Two of these stand on an optical plate in every analyzer, 1,000 a year: one holds a focusing lens that is set along the beam by its thread and then locked with a ring, the other a 25 g light sensor with a body 20 mm across and 26 long. Both have M12 x 1 noses, and the beam runs 31 above the plate. Along the beam, measured from the stream of cells, a clamp fills the first 16 mm on either side and a cover's wall stands 60 beyond on the sensor's side; stray laser light must not be thrown about, and the beam's sideways position varies by a few tenths from one instrument to the next.

The load is 25 g at most, so what counts is a square face at the right height, made cheaply. An aluminium angle profile, 40 x 25 and 4 thick, is sawn into 20 mm lengths, and a jig places every hole from the same faces.

The M12 x 1 thread goes right through the upright, 31 up. Its four turns hold either nose, and one turn moves the lens by 1 mm. There is 4 mm of metal on each side of the thread and 3 above it.

The foot has two 3.6 holes for M3 screws, which let the mount shift 0.3 each way before it is tightened. Those screws go in first, because the sensor's body then hangs over them. Black anodising soaks up stray light.

CAD program (FreeCAD, mm):

```python
"""Lens mount. It stands on the plate at z = 0, and the beam runs along y.

y = 0 is the upright's face towards the cells: 30 from their stream at the lens, 26 at the sensor.
"""

import FreeCAD as App
import Part
from FreeCAD import Vector

M3_HOLE = 3.4
BEAM = 31
MOUNT_W, MOUNT_H, MOUNT_FOOT, MOUNT_T, MOUNT_HOLES = 20, 40, 25, 4, [(-5.5, 11), (5.5, 11)]
NOSE_D = 12

profile = [
    (0, 0),
    (MOUNT_FOOT, 0),
    (MOUNT_FOOT, MOUNT_T),
    (MOUNT_T, MOUNT_T),
    (MOUNT_T, MOUNT_H),
    (0, MOUNT_H),
    (0, 0),
]
outline = Part.makePolygon([Vector(-MOUNT_W / 2, y, z) for y, z in profile])
angle = Part.Face(outline).extrude(Vector(MOUNT_W, 0, 0))

holes = [Part.makeCylinder(NOSE_D / 2, MOUNT_T + 2, Vector(0, -1, BEAM), Vector(0, 1, 0))]
for x, y in MOUNT_HOLES:
    holes.append(Part.makeCylinder((M3_HOLE + 0.2) / 2, MOUNT_T + 2, Vector(x, y, -1)))

angle = angle.cut(holes)

result = angle
Part.show(result)
```
